A measuring machine's ram is balanced by air. This tube hangs inside the ram and moves with it, while a piston hangs still in it on a 3 mm wire that leaves through the top. Air above the piston lifts the ram.

- Lift: 26 N, and 31 N with the rated load. The regulator is steady between 1 and 2 bar.
- Travel: 306 mm, stops included. The piston is 10 mm long and is turned to suit your bore, with no seal.
- Upper end: a socket 20.1 mm in diameter, closed above.
- Room: 38 mm square inside the ram, 440 mm long.

Friction must be next to nothing, and the air may be slightly damp. One per machine, 60 machines a year.

With no seal, the bore itself must be round and smooth, so I use bought honed tube with a 16 mm H7 bore and only saw it to length. Stainless 304 won't rust in damp air; the cut tube is passivated.

The bore follows from the lift. Less the wire, its area is π/4 × (16² − 3²) = 194 mm². So 26 N needs 1.35 bar and 31 N needs 1.6 bar, both in the regulator's steady range.

The outside is 20 mm, to fit the socket. That leaves a 2 mm wall, which hardly feels this pressure but keeps the tube straight.

The length is 326 mm: 306 of travel, 10 for the piston, and 10 shared between the ends, so that the piston never leaves the honed bore. There are no threads or grooves, which could distort it.

The model, in CadQuery:

```python
"""Cylinder."""

import cadquery as cq

CYLINDER_D = 20
CYLINDER_BORE = 16
CYLINDER_L = 326

result = (
    cq.Workplane("XY")
    .circle(CYLINDER_D / 2)
    .circle(CYLINDER_BORE / 2)
    .extrude(-CYLINDER_L)
)
```
